A small folding drone has hollow arms, open underneath. This part closes a rear arm and stands it on the ground. Datum: the hinge axis and the arm's underside, with u running toward the motor and heights upward.

- The opening is 16 mm wide at the hinge and narrows by 3° a side. It ends in a round cup of 22.4 bore at u 48.5, with its ceiling at 9.3.
- The hinge hub, 10.5 across, must stay free. Beside it, a wall of the arm reaches to u 3.2, and the mouth for the wires to u 2.7.
- A spring leaf stands across the arm at u 4.9. Its lower end is 6.6 wide, at height 1.1, and must be kept from dropping out.
- Screw bosses end at height 1, at u 13, ±5 and u 48.5, ±8.7, for 1.4 mm countersunk screws with 2.6 heads.
- A circuit board 10.8 wide, from u 15.6 to 51.6, lies at height 3.6 and needs support at u 19 and 34.
- A lamp lens of 6 diameter shines down at u 23.5.
- The ground is 26 below. A rubber pad 1 thick, with a stem 2.6 across and 3 long, goes under the foot.
- Landing: 13 N upward with 6.5 N sideways.
- Dry use; every gram counts.
- 200,000 a year.

Cover and leg are one ABS moulding, which saves a joint at the most loaded place. The cover is 1 mm thick and lies inside the arm's walls with 0.1 mm clearance. It begins at u 3.4, and keeps the spring leaf in on both sides of the hub. The leg stands under the outer side of the motor cup. It is hollow and tapers from 7.9 x 8.6 mm to 4.8 x 6.6, so it leaves the mould straight and saves mass.

The sideways 6.5 N acts 26 mm below the cover, a moment of 169 N mm. The hollow top has a modulus of about 61 mm³, so it sees 2.8 MPa in bending, and about 0.7 more from the upward 13 N. A flat 1 mm cover would flex under that moment. A curved collar therefore rises 8.2 mm along the cup's wall to just under its ceiling, and two gussets stand beside it above the leg.

The foot is solid over its last 4.5 mm, round a 2.2 mm hole that grips the pad's stem. Four pads at u 19 and 34 carry the board, and the screw heads sink flush.

The model, in build123d:

```python
"""Rear leg."""

import math
from build123d import *

WALL = 1
DRAFT = 1
PIN_DRAFT = 0.6  # on bosses and cored holes
GAP = 0.1  # between pieces that are fixed to each other
SMALL_SCREW = 1.4
SUNK_HEAD = 2.6  # countersunk head of the small screw
REAR_LEVEL = 26
ARM_L = 48.5
ARM_R = 9
ARM_TAPER = 3
HUB_D = 10.5
CUP_D = 24.4
CUP_H = 14
CUP_FLOOR = 10.3
LEG_SCREWS = [(13, 5), (ARM_L, 8.7)]
LEG_TOP, LEG_FOOT = (2.4, 10.3, 4.3), (5.1, 9.9, 3.3)  # u from the motor, and half width
LEG_COLLAR = 6.5  # u from the motor where the leg's collar begins
PAD_H = 1
PAD_STEM = 2.2
PAD_DEEP = 3
LENS_U = 23.5
LENS_D = 6
ESC_W = 10.8
ESC_Z = 3.6
ESC_RIBS = (19, 34)
tan = lambda degrees: math.tan(math.radians(degrees))
cos = lambda degrees: math.cos(math.radians(degrees))
across = lambda spots: [(u, s * v) for u, v in spots for s in (1, -1)]


def spot(u, v, w, axis):
    """A point of an outline (u, v) that lies at w along the axis."""
    return Vector(*{"Z": (u, v, w), "Y": (u, w, v), "X": (w, u, v)}[axis])


def corners(points):
    """Each corner (u, v, radius) of a closed outline, with the directions that enter and leave it."""
    flat = [Vector(p[0], p[1]) for p in points]
    return [(p, (p - flat[k - 1]).normalized(), (flat[(k + 1) % len(flat)] - p).normalized(), points[k][2] if len(points[k]) > 2 else 0) for k, p in enumerate(flat)]


def outline(points, w=0, axis="Z"):
    """A closed wire through the corners, each rounded by its radius."""
    edges, ends, place = [], [], lambda p: spot(p.X, p.Y, w, axis)
    for p, a, b, r in corners(points):
        half = math.radians(a.get_angle(b)) / 2
        ends.append((p - a * (r * math.tan(half)), p + (b - a).normalized() * (r / math.cos(half) - r) if r else None, p + b * (r * math.tan(half))))
    for (start, middle, end), after in zip(ends, ends[1:] + ends[:1]):
        if middle is not None:
            edges.append(Edge.make_three_point_arc(place(start), place(middle), place(end)))
        if (after[0] - end).length > 1e-6:
            edges.append(Edge.make_line(place(end), place(after[0])))
    return Wire(edges)


def inset(points, by):
    """The outline moved inward, with concentric corners."""
    found = corners(points)
    hand = math.copysign(1, sum(a.cross(b).Z / (1 + a.dot(b)) ** 0.5 for _, a, b, _ in found))
    moved = []
    for p, a, b, r in found:
        q = p + Vector(-a.Y - b.Y, a.X + b.X) * (hand * by / (1 + a.dot(b)))
        moved.append((q.X, q.Y, r and max(r - by * math.copysign(1, hand * a.cross(b).Z), 0.2)))
    return moved


def rect(u0, u1, v0, v1, r=0):
    return [(u0, v0, r), (u1, v0, r), (u1, v1, r), (u0, v1, r)]


def around(u, v, long, wide, r=0):
    return rect(u - long / 2, u + long / 2, v - wide / 2, v + wide / 2, r)


def stack(levels, axis="Z"):
    """A solid with straight flanks through (outline, w) levels."""
    return Solid.make_loft([outline(points, w, axis) for points, w in levels], ruled=True)


def rounded(solid, w, r, axis="Z"):
    """The solid with the edges of its end at w rounded."""
    return solid.fillet(r, [e for e in solid.edges() if all(abs(getattr(e @ t, axis) - w) < 1e-4 for t in (0, 0.5, 1))])


def prism(points, w0, w1, axis="Z", draft=DRAFT, edge=0):
    """The outline at w0, drawn to w1 with draft; edge rounds its far end."""
    if draft:
        solid = stack([(points, w0), (inset(points, abs(w1 - w0) * tan(draft)), w1)], axis)
    else:
        solid = Solid.extrude(Face(outline(points, w0, axis)), spot(0, 0, w1 - w0, axis))
    return rounded(solid, w1, edge, axis) if edge else solid


def turned(profile, at=(0, 0), axis="Z"):
    """The profile (radius, w) revolved about the axis through at."""
    section = Face(outline(profile, 0, "Y"))
    return Plane(spot(*at, 0, axis), z_dir=spot(0, 0, 1, axis)).location * Solid.revolve(section, 360, Axis.Z)


def post(at, d, w0, w1, axis="Z", draft=PIN_DRAFT, lead=0):
    """A round boss or core pin of diameter d at w0, drafted toward w1; lead chamfers its far end."""
    r, way = d / 2 - abs(w1 - w0) * tan(draft), math.copysign(1, w1 - w0)
    end = [(r, w1 - way * lead), (r - lead, w1)] if lead else [(r, w1)]
    return turned([(0, w0), (d / 2, w0), *end, (0, w1)], at, axis)


def sunk(at, face, end):
    """The countersunk free hole of a small screw, from the face of its head to the end."""
    r, free, way = SUNK_HEAD / 2, SMALL_SCREW / 2 + 0.1, math.copysign(1, end - face)
    return turned([(0, face - way), (r, face - way), (r, face), (free, face + way * (r - free)), (free, end), (0, end)], at)


def common(solid, *others):
    for other in others:
        solid = max(solid.intersect(other).solids(), key=lambda s: s.volume)
    return solid


def join(*solids):
    add(list(solids))


def cut(*solids):
    add(list(solids), mode=Mode.SUBTRACT)


def arm_half(u):
    return ARM_R / cos(ARM_TAPER) - u * tan(ARM_TAPER)


def leg_section(size):
    return rect(ARM_L + size[0], ARM_L + size[1], -size[2], size[2], 1)


def leg_room(level, wall=WALL):
    end = PAD_H - level
    share = (PAD_DEEP + 0.5 + wall) / -end
    low = [foot + (top - foot) * share for top, foot in zip(LEG_TOP, LEG_FOOT)]
    return stack([(inset(leg_section(LEG_TOP), wall), WALL), (inset(leg_section(low), wall), end + PAD_DEEP + 0.5 + wall)])


FOOT_U = ARM_L + (LEG_FOOT[0] + LEG_FOOT[1]) / 2
level = REAR_LEVEL

end = PAD_H - level
with BuildPart() as cover:
    with BuildSketch():
        Polygon(*[(u, s * (arm_half(u) - WALL - GAP)) for u, s in ((3.4, -1), (ARM_L, -1), (ARM_L, 1), (3.4, 1))], align=None)
        with Locations((ARM_L, 0)):
            Circle(CUP_D / 2 - WALL - GAP)
        Circle(HUB_D / 2 + 0.15, mode=Mode.SUBTRACT)
        with Locations((LENS_U, 0)):
            Circle(LENS_D / 2 + 0.05, mode=Mode.SUBTRACT)
    extrude(amount=WALL)
    with BuildSketch(Plane.XY.offset(WALL)):
        with Locations(*across([(u, ESC_W / 2 - 1.2) for u in ESC_RIBS])):
            Rectangle(1.6, 1.2)  # pads under the speed controller
    extrude(amount=ESC_Z - WALL)
    join(stack([(leg_section(LEG_TOP), 0), (leg_section(LEG_FOOT), end)]))
    # a collar and two gussets carry the leg's load to the cup's wall and floor
    r, top, start = CUP_D / 2 - WALL - GAP - 0.05, CUP_FLOOR - WALL - GAP, ARM_L + LEG_COLLAR
    join(common(turned([(r - 1.3, WALL), (r, WALL), (r - 0.14, top), (r - 1.2, top)], (ARM_L, 0)), prism(rect(start, ARM_L + CUP_D, -CUP_D, CUP_D), WALL, CUP_H)))
    join(*(prism(around(ARM_L + 6.75, v, 6.1, WALL + 0.2), WALL, top - 2, draft=0.6) for v in (LEG_TOP[2] - 0.45, 0.45 - LEG_TOP[2])))
    cut(leg_room(level), post((FOOT_U, 0), PAD_STEM, end, end + PAD_DEEP + 0.4, lead=0.2))
    cut(*(sunk(at, 0, WALL) for at in across(LEG_SCREWS)))

result = cover.part
```
